An instrument's front panel is screwed down along its lower edge only, and a hand leaning on it would tip its top backward. This part braces it on one side, from an M3 nut in the chassis runner to an M3 nut in the panel's side flange, 141.4 mm further forward and 141.4 mm higher, with both faces in one plane. The lower nut's axis is only 5 mm above the case's floor, and the case's wall stands 6.5 mm outside the faces. The worst push puts 80 N along the part, and 400 are needed a year.

The two nuts lie 200 mm apart on a 45° line in one plane, so a flat strip does the job without a bend. It is laser cut from 1.52 mm galvanised steel, with a 3.4 mm hole at each end. Strip and M3 head together take 3.9 of the 6.5 mm beside the wall.

Compression decides the width. An 8 mm strip, pinned at both ends, buckles at π² x 200 000 x 2.34 / 200² = 115 N, too close to 80 N. At 18 mm it holds 260 N.

That width cannot run to the ends: a 9 mm radius round the lower screw would cut into the floor 5 mm below it. The ends are therefore 8 mm wide and clear the floor by 1 mm, and the strip begins to widen 8.4 mm from each screw.

The model, in FreeCAD:

```python
"""Panel stay. Its lower screw is the origin."""

import FreeCAD as App
import Part
from FreeCAD import Vector

CLEAR = {3: 3.4, 4: 4.5, 5: 5.5, 6: 6.6}  # ISO 273 medium
T = 1.52  # the strip's thickness
STAY_L = 200
STAY_W = 18
STAY_END_L = 15
STAY_END_W = 8


def slot(x1, x2, width):
    """Sheet slot along x, with its end arcs centred at x1 and x2."""
    r = width / 2
    wire = Part.Wire([
        Part.LineSegment(Vector(x1, -r, 0), Vector(x2, -r, 0)).toShape(),
        Part.Arc(Vector(x2, -r, 0), Vector(x2 + r, 0, 0), Vector(x2, r, 0)).toShape(),
        Part.LineSegment(Vector(x2, r, 0), Vector(x1, r, 0)).toShape(),
        Part.Arc(Vector(x1, r, 0), Vector(x1 - r, 0, 0), Vector(x1, -r, 0)).toShape(),
    ])
    return Part.Face(wire).extrude(Vector(0, 0, T))


inset = (STAY_END_L + STAY_W) / 2
stay = slot(0, STAY_L, STAY_END_W)
stay = stay.fuse(slot(inset, STAY_L - inset, STAY_W)).removeSplitter()
for x in (0, STAY_L):
    stay = stay.cut(Part.makeCylinder(CLEAR[3] / 2, T, Vector(x, 0, 0)))

result = stay
Part.show(result)
```
